Two of the robot's wrist axes are driven through a spur stage, and both should use the same wheel. It sits on a hollow hub with an 88 mm pilot, 18 mm long, and a 112 mm flange with six M5 threads on a 101 mm circle. The flange's face is the datum. The room round the wheel is 184 mm across and 22 mm deep from that face, and is filled with grease.

The pinions have module 2: one with 24 teeth at 108 mm centres, one with 30 teeth at 114 mm. Their teeth reach from 1 mm before the datum to 19 mm behind it. The motor on each pinion gives up to 24 N·m and runs near 4,800 rpm. The flanks must be hard, but we can't grind them afterwards. The pinions are cut 0.15 mm thin; hardening may take 0.15 mm of a mesh's play and the centres 0.04, and some must remain. 800 a year.

Both pinions lead to the same wheel: 108 − 24 = 84 teeth, and 114 − 30 = 84. At module 2 its tip is 172 mm across, 6 mm clear of the room all round.

The 24-tooth pinion loads it most, with 24 N·m / 0.024 m = 1,000 N. I make the wheel 18 mm wide, so the pinions overlap it by 1 mm on each side. Bending at the tooth's root is then about 1,000 / (18 × 2 × 0.44) = 63 MPa, low for case-hardened 16MnCr5.

It is turned, hobbed, hardened, and ground only in the bore. The flanks stay as quenched, so I cut them 0.15 mm thin as well. With the pinion's share a mesh starts with 0.3 mm of play and keeps about 0.11 in the worst case.

A 116 mm recess thins the middle to a 9 mm web. The M5 heads sink into it and can't touch the end wall. The recess's inner corner has a 0.5 mm radius against quench cracks.

The part in build123d (millimetres):

```python
"""Wrist wheel."""

import math
from typing import NamedTuple
from build123d import *

PITCH = {3: 0.5, 4: 0.7, 5: 0.8, 6: 1, 8: 1.25, 10: 1.5, 12: 1.75, 16: 2}
CLEARANCE = {3: 3.4, 4: 4.5, 5: 5.5, 6: 6.6, 8: 9, 10: 11, 12: 14, 16: 17.5, 20: 22}
QUENCH_RADIUS = 0.5


def level(z, x=0, y=0):
    """A face that looks up."""
    return Plane((x, y, z), (1, 0, 0), (0, 0, 1))


def on(plane, x=0, y=0, z=0, angle=0):
    return Plane(plane.location * Pos(x, y, z) * Rot(0, 0, angle))


def polar(radius, angle):
    return radius * math.cos(math.radians(angle)), radius * math.sin(math.radians(angle))


def ring(circle, count, first=0):
    return [polar(circle / 2, first + 360 * k / count) for k in range(count)]


class Screws(NamedTuple):
    plane: Plane  # the joint face, looking toward the heads
    points: list
    size: int
    grip: float
    length: int
    washer: float = 0

    @property
    def thread(self):
        return self.length - self.grip - self.washer + 2 * PITCH[self.size]

    @property
    def drilled(self):
        return self.thread + 3 * PITCH[self.size]


class Hub(NamedTuple):
    tube: float
    bearing: tuple  # on the tube: outside diameter, width
    pilot_bearing: tuple  # in the reducer's carrier: bore, outside diameter, width
    seal: tuple
    pilot: float
    flange: float
    width: float
    screws: Screws


class Gear(NamedTuple):
    module: float
    teeth: int

    @property
    def tip(self):
        return self.module * (self.teeth + 2)


WRIST_WHEEL = Gear(2, 84)
BACKLASH = 0.15
WRIST_HUB = Hub(60, (78, 10), (75, 95, 10), (80, 8), 88, 112, 18, Screws(level(0), ring(101, 6), 5, 9, 16))


def outline(points, plane=Plane.XY, radius=0):
    face = Face(Wire.make_polygon([(*p, 0) for p in points]))
    face = face if face.normal_at().Z > 0 else Face(Wire.make_polygon([(*p, 0) for p in points[::-1]]))
    return plane * (face.fillet_2d(radius, face.vertices()) if radius else face)


def turn(profile, plane=Plane.XY, mode=Mode.ADD, arc=360):
    """A round body from its profile of (diameter, height)."""
    revolve(plane * outline([(d / 2, z) for d, z in profile], Plane.XZ), Axis(plane.origin, plane.z_dir), arc, mode=mode)


def rods(plane, points, d, z0, z1):
    return [Solid.make_cylinder(d / 2, z1 - z0, on(plane, x, y, z0)) for x, y in points]


def holes(plane, points, d, z0, z1):
    add(rods(plane, points, d, z0, z1), mode=Mode.SUBTRACT)


def clear(*sets):
    for s in sets:
        holes(s.plane, s.points, CLEARANCE[s.size], -0.5, s.grip + 0.5)


def teeth(gear, plane):
    """Involute teeth of 20 degrees, the first on x."""
    pitch = gear.module * gear.teeth / 2
    base, root, tip = pitch * math.cos(math.radians(20)), pitch - 1.25 * gear.module, gear.tip / 2
    unrolled = lambda r: math.sqrt((r / base) ** 2 - 1) - math.acos(base / r)
    half = lambda r: math.degrees((math.pi * gear.module / 2 - BACKLASH) / (2 * pitch) + unrolled(pitch) - unrolled(max(r, base)))
    low, step, edges = max(base, root), 360 / gear.teeth, []
    radii = [low + (tip - low) * (k / 4) ** 1.5 for k in range(5)]
    for a in (k * step for k in range(gear.teeth)):
        for hand in (-1, 1):
            edges.append(Edge.make_spline([Vector(polar(r, a + hand * half(r))) for r in radii]))
            if low > root:
                edges.append(Edge.make_line(polar(root, a + hand * half(low)), polar(low, a + hand * half(low))))
        edges.append(Edge.make_three_point_arc(*(polar(tip, a + t) for t in (-half(tip), 0, half(tip)))))
        edges.append(Edge.make_three_point_arc(*(polar(root, a + t) for t in (half(low), step / 2, step - half(low)))))
    return plane * Face(Wire(edges))


def wheel_profile(gear, hub, stock=0):
    pilot, web, recess = hub.pilot - 2 * stock, hub.screws.grip, hub.flange + 4
    return [(pilot + 1, 0), (gear.tip - 1, 0), (gear.tip, 0.5), (gear.tip, hub.width - 0.5), (gear.tip - 1, hub.width), (recess, hub.width), (recess, web), (pilot, web), (pilot, 0.5)]


def round_corners(part, *corners):
    """Inside corners (diameter, height) of a piece that is quenched."""
    fillet([e for e in part.edges().filter_by(GeomType.CIRCLE) if any(math.dist((2 * e.radius, e.arc_center.Z), corner) < 0.01 for corner in corners)], QUENCH_RADIUS)


gear = WRIST_WHEEL
hub = WRIST_HUB

with BuildPart() as wheel:
    extrude(teeth(gear, level(0)), hub.width)
    for z, way in ((0, 1), (hub.width, -1)):
        turn([(gear.tip - 3, z - way), (gear.tip + 2, z - way), (gear.tip + 2, z + 1.5 * way)], mode=Mode.SUBTRACT)
    turn([(0, 0), (0, hub.width), *wheel_profile(gear, hub)[5:], (hub.pilot + 1, 0)], mode=Mode.SUBTRACT)
    round_corners(wheel, wheel_profile(gear, hub)[6])
    clear(hub.screws)

result = wheel.part
```
